Three plug-in units slide beneath this floor of a power shelf's wiring room. With x from the centre, y from the rear and z from the underside, unit tops are at z 42.5. Their 12 x 6 mm catch barbs rise to z 46 at y 338, x −25.75, 82.75 and 191.25, and their bezels stop at y 350. Walls 438 mm apart before painting, turned in at the front to leave an opening 408 mm wide, offer rivet holes at z 54, y 90, 190 and 290. Dividers 1 mm thick at x 203.5, 95, −13.5 and −122 reach z 43.2, where the deck rests on them, and end in hooks at y 100, 205 and 310: neck 9 mm long, nose 6 mm rearward, underside z 45.6. On top go M6 posts at (−164, 283), (−164, 220), (−164, 130), (−135, 130), (−50, 130) and (−50, 283), and earthed M6 studs at y 172, x 62 to 142 every 20. A front panel screws on at z 54, x −190 and −136. Indoor use; 2,000 a year.

Nothing may hang below the deck, so the M6 studs are pressed in flush from underneath. They need at least 1.6 mm of sheet; I take 2 mm, which also gives each catch a 2 mm edge to hold. Galvanised steel left bare makes the earth contact without masking.

All edges fold upward, away from the units. The sides rise to z 61 for the rivets, the front to the same height for the panel's two M3 nuts, and part of the rear edge to z 58.

The hook slots are 2 x 17 mm and set forward of the necks. The deck drops over the hooks 6 mm to the rear, then slides forward until each nose laps it by 5 mm. At 438 mm wide it would fill the whole gap between the walls, and their paint takes about 0.15 mm of that, so it would jam or scrape. I therefore make it 437.4 mm wide over the side folds, which leaves about 0.45 mm in all; the rivets then draw the thin walls in. The catch slots leave 0.8 mm before and behind each barb. It is turret punched and folded.

The model, in CadQuery:

```python
"""Deck."""

import math

import cadquery as cq

W = 440
D = 350
T = 1.0
T_FRAME = 2  # the deck's sheet; an M6 clinch stud needs 1.6
FLANGE = 16  # the walls' inturned ends; the deck's front edge stands between them
INSIDE = W / 2 - T
SIDE_GAP = 0.3  # from each side fold to its wall before painting; the rivets close it
SIDE_X = INSIDE - SIDE_GAP
MOUTH = W / 2 - FLANGE
CLINCH = {3: (4.2, 6.3, 1.5), 4: (5.4, 7.9, 2), 6: (8.7, 11, 4)}  # shank, body, height
RIVET_HOLE = 3.3
MODULE_W = 106.5
MODULE_H = 41.5
BAY_PITCH = MODULE_W + 1 + T
PARTITIONS_X = [MOUTH - T / 2 - i * BAY_PITCH for i in range(4)]
RECTIFIERS_X = [PARTITIONS_X[i] - BAY_PITCH / 2 for i in (1, 0)]
CONTROLLER_X = PARTITIONS_X[2] - BAY_PITCH / 2
DECK_Z = T + MODULE_H + 0.7
DECK_RIM = 61
DECK_Y, DECK_STRIP_X, DECK_STRIP_TOP = 62, (-152, 137), 58
TABS_Y = (100, 205, 310)
HOOK_NECK = 9
HOOK_REACH = 6
CATCH_X = 42
CATCH_Y = -12
CATCH_W = 12
CATCH_L = 6
CATCH_PLAY = 0.8
LINK_X = -164
BUS_X = -50
SHUNT_Y = 130
SHUNT_L = 85
CONTACTOR_L = 90
FRONT_POSTS_Y = 283
EARTH_X = [62 + 20 * i for i in range(5)]
EARTH_Y = 172
LEFT = (-1, 0, 0)
RIGHT = (1, 0, 0)
REAR = (0, -1, 0)
FRONT = (0, 1, 0)
UP = (0, 0, 1)

DECK_RIVETS = [(y, DECK_RIM - 7) for y in (90, 190, 290)]
BLANK_SCREWS = [(x, DECK_RIM - 7) for x in (14 - MOUTH, PARTITIONS_X[3] - 14)]
JOINTS_XY = [(LINK_X, FRONT_POSTS_Y), (LINK_X, SHUNT_Y + CONTACTOR_L), (LINK_X, SHUNT_Y), (BUS_X - SHUNT_L, SHUNT_Y), (BUS_X, SHUNT_Y), (BUS_X, FRONT_POSTS_Y)]
EARTHS = [(x, EARTH_Y) for x in EARTH_X]
LATCHES = [(x + CATCH_X, D + CATCH_Y) for x in (*RECTIFIERS_X, CONTROLLER_X)]
PARTITION_SLOTS = [(x, y + HOOK_REACH / 2) for x in PARTITIONS_X for y in TABS_Y]


def flange(corner, out, width, height, t):
    """A square fold and its leg. corner: the middle of the line where the outer faces meet."""
    r = t
    c = r + t  # the bend's centre is at (-c, c)
    k = math.sqrt(0.5)
    normal = cq.Vector(*out).cross(cq.Vector(*UP))
    return (
        cq.Workplane(cq.Plane(origin=corner, xDir=out, normal=normal))
        .moveTo(-c, 0)
        .threePointArc((-c + c * k, c - c * k), (0, c))
        .lineTo(0, height)
        .lineTo(-t, height)
        .lineTo(-t, c)
        .threePointArc((-c + r * k, c - r * k), (-c, t))
        .close()
        .extrude(width / 2, both=True)
    )


t, rim = T_FRAME, DECK_RIM - DECK_Z
middle_y = (DECK_Y + D) / 2
side_l = D - DECK_Y - 4 * t

deck = (
    cq.Workplane("XY", origin=(0, 0, DECK_Z))
    .moveTo(0, middle_y)
    .rect(2 * SIDE_X - 4 * t, side_l)
    .extrude(t)
    # latch seats
    .pushPoints(LATCHES)
    .rect(CATCH_W + 3, CATCH_L + 2 * CATCH_PLAY)
    .cutBlind(t)
    .pushPoints(PARTITION_SLOTS)
    .rect(t, HOOK_NECK + HOOK_REACH + 2)
    .cutBlind(t)
    .pushPoints(JOINTS_XY + EARTHS)
    .circle(6 / 2)
    .cutBlind(t)
)

for side in (LEFT, RIGHT):
    deck = deck.union(flange((side[0] * SIDE_X, middle_y, DECK_Z), side, side_l, rim, t))
deck = deck.union(flange((0, D, DECK_Z), FRONT, 2 * MOUTH - 1, rim, t))
deck = deck.union(
    flange((sum(DECK_STRIP_X) / 2, DECK_Y, DECK_Z), REAR, DECK_STRIP_X[1] - DECK_STRIP_X[0], DECK_STRIP_TOP - DECK_Z, t)
)

rivet_holes = cq.Workplane("YZ").pushPoints(DECK_RIVETS).circle(RIVET_HOLE / 2).extrude(W / 2, both=True)
screw_holes = cq.Workplane("XZ", origin=(0, D, 0)).pushPoints(BLANK_SCREWS).circle(CLINCH[3][0] / 2).extrude(t)
deck = deck.cut(rivet_holes).cut(screw_holes)

result = deck
```
